Each DC pin of a vehicle charging inlet is live metal at up to 1,000 V, in an open bore. An insulating tip must keep a finger off it. Datum: the flat end of the pin's 8 mm shank, z toward the connector.

- The flat is 7.6 mm across. From it rises a metal stem: 3 mm across to z = 3, 4 mm to z = 7.5, then tapering to 3 mm at z = 8.5.
- The bore round the pin is 19.4 mm across, and its mouth is at z = 11. The tip may not stand out of it.
- A 12 mm test finger must not reach the shank.
- The tip enters the connector's 8 mm socket ahead of the pin, at every charge, and must never stay behind in it.
- A badly aimed connector can push on it with 100 N.
- UL 94 V-0; -30 °C outdoors, up to 90 °C at the contact.
- Yearly need: 40,000.

A finger can enter the 19.4 mm bore, so the tip has to fill its middle nearly up to the mouth. The cap is 10.5 mm high and ends 0.5 mm inside. Its nose is about 6.2 mm across and leaves a gap of (19.4 - 6.2) / 2 = 6.6 mm, too narrow for the 12 mm finger's full width. How far its tapered tip enters is to be tested.

- **Hold:** the cap is injection moulded over the stem, so the plastic closes behind the 4 mm head. A cap pushed on would have to stretch over that head, and could come off the same way in a connector.
- **Skirt:** 7.6 mm across and 5 mm high, it matches the pin's flat and leaves no edge to catch in the 8 mm socket.
- **Nose:** being narrower, it finds the socket first.
- **Push:** 100 N on the skirt's base gives 100 / 38 mm² = 2.6 MPa.
- **Walls:** 2 mm of plastic covers the stem's end, and at least 1.1 mm surrounds its head.
- **Material:** PA6 V0 is tough and meets the flame rating.

CAD program (OpenSCAD, mm):

```openscad
// Tip cap. Keeps a finger off a DC pin; moulded over its barbed stem, so that it can't come off in a connector.

$fn = 96;

DC_D = 8;
TIP_CAP_H = 10.5;
TIP_CAP_SKIRT = 5;
TIP_CAP_D = 5.8;
STEM_D = 3;
STEM_NECK = 3;
STEM_H = 8.5;
BARB = 0.5;
BREAK = 0.2;

// A solid of revolution about z from [radius, z] points.
module turned(points) {
    rotate_extrude() polygon(points);
}

// The stem's outline, from its top on the axis down to z.
function barbed_stem(z) =
    let (r = STEM_D / 2)
    [
        [0, z + STEM_H],
        [r, z + STEM_H],
        [r + BARB, z + STEM_H - 1],
        [r + BARB, z + STEM_NECK],
        [r, z + STEM_NECK],
        [r, z]
    ];

skirt = DC_D / 2 - BREAK;
nose = TIP_CAP_D / 2;

turned(concat(
    [
        [skirt, 0],
        [skirt, TIP_CAP_SKIRT - BREAK],
        [skirt - BREAK, TIP_CAP_SKIRT],
        [nose + 0.3, TIP_CAP_SKIRT + 0.2],
        [nose + 0.2, TIP_CAP_H - 0.3],
        [nose, TIP_CAP_H],
        [0, TIP_CAP_H]
    ],
    barbed_stem(0)
));
```
